- Seals a round signal lead where it leaves a motor's plastic outlet, and grips it against light pulls.
- Lead: 6 mm, smooth jacket.
- Datum: the floor of the cup that holds the seal. The cup is 7.3 mm deep and widens from 8.4 mm at the floor to 8.56 mm at the mouth. The floor has a 7 mm hole for the lead.
- Gland nut: its ring-shaped ram, 8.3 mm outside and 6.6 mm inside, stops 6.5 mm above the floor and can be tightened 0.8 mm further.
- The seal is pushed in by hand, with the lead already through it.
- IP65. It sits out in the air on a plastic spout, away from the hot motor body.
- 20,000 a year, under steady price pressure.

This seal works by being shortened. It is 7.5 mm long, and the nut presses it to 6.5 mm. The cup and ram enclose it, so the rubber has to close onto the lead. At 6.5 mm it has slightly more rubber than the room round a 6 mm lead, 196 mm³ for 183 mm³, so the jacket must give way to about 5.8 mm, or rubber escapes at the ends. This sets the outside at 8.2 mm: at 8.6 mm there would be 236 mm³ of rubber, and the jacket would have to give way to about 5.1 mm, which is too much to ask of a signal lead. The remaining 0.8 mm of travel allows for wear and a thin lead; using it all would need a lead of about 5.3 mm, or about 4.4 mm with the larger outside.

The 5.8 mm bore already grips the 6 mm jacket slightly. The lead swells the 8.2 mm outside to about 8.3 mm, which still slides into the cup; 8.6 mm would swell to about 8.7 mm, a tight push. The leading end narrows to 7.6 mm over 0.5 mm, so it enters without folding.

NBR costs less than FKM and suits a place away from the hot body; its temperature there is still to be measured. The plain sleeve is pressed and cured in a simple heated mould. Tightness and grip on the lead are to be tested.

CAD program (CadQuery, mm):

```python
"""Gland seal."""

import cadquery as cq

LEAD_IN = 0.5
GLAND_SEAL_D = 8.2  # under the cup's 8.4, so that the shortened rubber doesn't crush the lead
GLAND_SEAL_BORE = 5.8
GLAND_SEAL_L = 7.5

result = (
    cq.Workplane("XZ")
    .polyline([
        (GLAND_SEAL_BORE / 2, 0),
        (GLAND_SEAL_D / 2 - 0.3, 0),
        (GLAND_SEAL_D / 2, LEAD_IN),
        (GLAND_SEAL_D / 2, GLAND_SEAL_L),
        (GLAND_SEAL_BORE / 2, GLAND_SEAL_L),
    ])
    .close()
    .revolve(360, (0, 0, 0), (0, 1, 0))
)
```
